Under a circuit board, two steel standoffs from a heat sink on the other side end 0.43 mm below the board's lower face. They are 36 mm apart, 4.2 mm in diameter and threaded M2.5. A spring has to pull both away from the board with 10.5 N each, so that the sink presses on its chip. It bears on a bare earthed copper patch midway between them, up to 8 mm wide, and should connect the sink to that earth. Everything below the board, screw heads of 0.8 mm included, must stay within 2 mm. If the sink is knocked, its tilt should be limited. Two serve each card, 200,000 a year.

Only 2 mm of depth is free, so the spring is a flat bowed leaf: stainless spring strip 301, 0.3 thick, 7 wide and 43 long. With the screw heads it takes 0.43 + 0.3 + 0.8 = 1.53 mm.

A flat of 6 mm in the middle rests on the copper patch. From there the leaf slopes down by 0.43 to flat ends, which are screwed to the standoffs through 3 mm holes. Metal touches metal at both places, and that earths the sink.

The leaf is stamped with 4.5 degrees more at each bend than it has when screwed down, and this gives the force. Between the clamped end and the middle flat the arm is about 13 mm. The flat flexes too, so the clamped end takes about 0.6 of the moment: 10.5 x 13 x 0.6 / (7 x 0.3² / 6) = 780 MPa, which hard strip bears.

The ends run 3.5 mm past the standoffs' centres. If the sink tilts, they meet the board after 0.43 mm.

The model, in FreeCAD:

```python
"""Leaf spring. Screwed to two standoffs, it presses on a bare ground land and so earths the sink. Its ends meet the board if the sink is tipped, before the base meets any part.

Drawn as screwed down; it is stamped with 4.5 degrees more at each bend. z = 0 is at the standoffs' ends, and the board's lower face is at LEAF_RISE. BASE_Z and POST_END count from the board's upper face."""

import math

import FreeCAD as App
import Part
from FreeCAD import Vector

BOARD_T = 1.57
BASE_T = 1.2
CHIP_H = 2.3
PAD_T = 0.5
BASE_Z = CHIP_H + PAD_T
POST_L = 6
POST_SPAN = 36
POST_END = BASE_Z + BASE_T - POST_L
LEAF_T, LEAF_W, LEAF_R, LEAF_HOLE, LEAF_RISE = 0.3, 7, 2, 3, -BOARD_T - POST_END
CREST_X, FOOT_X, END_X = 3, 15, 21.5  # bends and end of the middle line

slope = math.atan2(LEAF_RISE, FOOT_X - CREST_X)
setback = (LEAF_R + LEAF_T / 2) * math.tan(slope / 2)
crest = (CREST_X - setback, LEAF_RISE - LEAF_T - LEAF_R)  # bend centres
foot = (FOOT_X + setback, LEAF_R)


def point(x, z):
    return Vector(x, -LEAF_W / 2, z)


def on_bend(centre, r, angle=slope):
    """The point where a bend meets the sloped part, or at another angle from its level end; r is negative below the centre."""
    return point(centre[0] + r * math.sin(angle), centre[1] + r * math.cos(angle))


def bend(centre, r):
    return Part.Arc(on_bend(centre, r, 0), on_bend(centre, r, slope / 2), on_bend(centre, r)).toShape()


profile = Part.Wire([
    Part.makeLine(point(0, LEAF_RISE - LEAF_T), on_bend(crest, LEAF_R, 0)),
    bend(crest, LEAF_R),
    Part.makeLine(on_bend(crest, LEAF_R), on_bend(foot, -LEAF_R - LEAF_T)),
    bend(foot, -LEAF_R - LEAF_T),
    Part.makeLine(on_bend(foot, -LEAF_R - LEAF_T, 0), point(END_X, -LEAF_T)),
    Part.makeLine(point(END_X, -LEAF_T), point(END_X, 0)),
    Part.makeLine(point(END_X, 0), on_bend(foot, -LEAF_R, 0)),
    bend(foot, -LEAF_R),
    Part.makeLine(on_bend(foot, -LEAF_R), on_bend(crest, LEAF_R + LEAF_T)),
    bend(crest, LEAF_R + LEAF_T),
    Part.makeLine(on_bend(crest, LEAF_R + LEAF_T, 0), point(0, LEAF_RISE)),
    Part.makeLine(point(0, LEAF_RISE), point(0, LEAF_RISE - LEAF_T)),
])
half = Part.Face(profile).extrude(Vector(0, LEAF_W, 0))

corners = [
    e for e in half.Edges
    if e.CenterOfMass.x > END_X - 0.01 and abs(e.CenterOfMass.y) > LEAF_W / 4
]
half = half.makeFillet(1, corners)
half = half.cut(Part.makeCylinder(LEAF_HOLE / 2, 3 * LEAF_T, Vector(POST_SPAN / 2, 0, -2 * LEAF_T)))

result = half.fuse(half.mirror(Vector(0, 0, 0), Vector(1, 0, 0))).removeSplitter()
Part.show(result)
```
